Design the body of a lift-out water tank for a mopping robot. Coordinates are from the robot's centre, y rearward, z from the floor.
- It holds 200 ml and stands on a floor at z 16.
- It lifts straight up through an opening bounded by radius 141, by a line rising at 30° from (65.8, 39), by x 65.8 up to y 88.4, and by x 39 behind that. Its corners are rounded to 4.6 mm, and the one that juts in, at (65.8, 88.4), to 3.4 mm.
- An ABS plate with the filler hole closes it for good, its underside at z 83.6, watertight. Two finger wells in the plate, 20 mm across, hang 10.4 mm into the tank, and a lip reaches 2 mm down inside the wall.
- A silicone valve sits at (80, 57). It needs a 7.6 mm hole through a web 1.8 mm thick, whose lower face is 1.2 mm above the tank's underside, and 10.4 mm of width below the web.
- Users carry it full and may knock it.
- 100,000 a year.

The room is an odd corner, so the tank copies its outline with 0.6 mm to spare; a plain box there would hold much less. Walls and floor are 1.6 mm. About 3,200 mm² inside, by 66 mm high, gives some 200 ml once the drafted walls have taken 5 ml and the plate's wells and lip 7 ml. Corners have 4 mm radii, and the sides narrow downward, which frees the mould and guides the tank into its place.

The body is injection moulded in ABS, like its plate, so the two can be welded by ultrasound. A ridge 0.4 mm high with a 0.2 mm tip runs round the rim at z 83.6. It melts first and closes the joint all the way round, without glue or gasket.

At the valve a pad thickens the floor, and a recess from below leaves the 1.8 mm web. The valve's lower flange lies inside the recess, so the tank still stands flat.

The model, in FreeCAD:

```python
"""Tank. 200 ml."""

import math
import FreeCAD as App
import Part
from FreeCAD import Vector

DRAFT = 0.5
FLOOR_Z = 16
TANK_R = 140.4
TANK_Z = 84
TANK_WALL = 1.6
VALVE_AT = (80, 57)
DIRECTOR_H, DIRECTOR_TIP, DIRECTOR_ANGLE = 0.4, 0.2, 70  # the energy director on the tank's rim
TANK_RIM_Z = TANK_Z - DIRECTOR_H
TANK_CORNER = (66.4, 40)
TANK_NOOK = (39.6, 89)
TANK_ANGLE = 30
VALVE_D = 7.6


def polar(r, angle, about=(0, 0)):
    return about[0] + r * math.cos(math.radians(angle)), about[1] + r * math.sin(math.radians(angle))


def tank_outline(by, z):
    """The outline of the opening that the tank lifts through, less 0.6 all round; grown by an offset, at height z."""
    r = 4
    x, y = TANK_NOOK

    # centres of the corner roundings
    corner = (TANK_CORNER[0] + r, TANK_CORNER[1] + r / math.tan(math.radians((90 - TANK_ANGLE) / 2)))
    ux, uy = polar(1, TANK_ANGLE)
    along = corner[0] * ux + corner[1] * uy
    reach = math.sqrt(along**2 - corner[0]**2 - corner[1]**2 + (TANK_R - r)**2) - along
    right = polar(reach, TANK_ANGLE, corner)
    left = (x + r, math.sqrt((TANK_R - r)**2 - (x + r)**2))
    right_angle = math.degrees(math.atan2(right[1], right[0]))
    left_angle = math.degrees(math.atan2(left[1], left[0]))

    def arc(centre, radius, start, end):
        points = [Vector(*polar(radius, a, centre), z) for a in (start, (start + end) / 2, end)]
        return Part.Arc(*points).toShape()

    def line(start, end):
        return Part.LineSegment(Vector(*start, z), Vector(*end, z)).toShape()

    convex, concave = r + by, r - by
    nook = (x + r, y + r)
    inside = (TANK_CORNER[0] - r, y - r)
    return Part.Wire([
        arc(corner, convex, 180, 270 + TANK_ANGLE),
        line(polar(convex, TANK_ANGLE - 90, corner), polar(convex, TANK_ANGLE - 90, right)),
        arc(right, convex, TANK_ANGLE - 90, right_angle),
        arc((0, 0), TANK_R + by, right_angle, left_angle),
        arc(left, convex, left_angle, 180),
        line(polar(convex, 180, left), polar(convex, 180, nook)),
        arc(nook, convex, 180, 270),
        line(polar(convex, 270, nook), polar(concave, 90, inside)),
        arc(inside, concave, 90, 0),
        line(polar(concave, 0, inside), polar(convex, 180, corner)),
    ])


def blank(by, z0, z1, draft=DRAFT):
    """The tank's outline, grown by an offset, extruded from z0 to z1, narrowing toward z1 by the draft."""
    taper = abs(z1 - z0) * math.tan(math.radians(draft))
    return Part.makeLoft([tank_outline(by, z0), tank_outline(by - taper, z1)], True, True)


floor = FLOOR_Z + TANK_WALL
tank = blank(0, TANK_RIM_Z, FLOOR_Z)
tank = tank.cut(blank(-TANK_WALL, TANK_RIM_Z, floor))

director = blank(-(TANK_WALL - DIRECTOR_TIP) / 2, TANK_Z, TANK_RIM_Z, -DIRECTOR_ANGLE / 2)  # drawn before the weld melts it down
director = director.cut(blank(-(TANK_WALL + DIRECTOR_TIP) / 2, TANK_Z, TANK_RIM_Z, DIRECTOR_ANGLE / 2))
tank = tank.fuse(director).removeSplitter()

boss_r, boss_h = 13.6 / 2, 1.4
boss = Part.makeCone(boss_r, boss_r - boss_h * math.tan(math.radians(DRAFT)), boss_h, Vector(*VALVE_AT, floor))
tank = tank.fuse(boss).removeSplitter()
tank = tank.cut(Part.makeCylinder(10.4 / 2, 1.2, Vector(*VALVE_AT, FLOOR_Z)))
tank = tank.cut(Part.makeCylinder(VALVE_D / 2, TANK_WALL + 2, Vector(*VALVE_AT, FLOOR_Z)))

result = tank
Part.show(result)
```
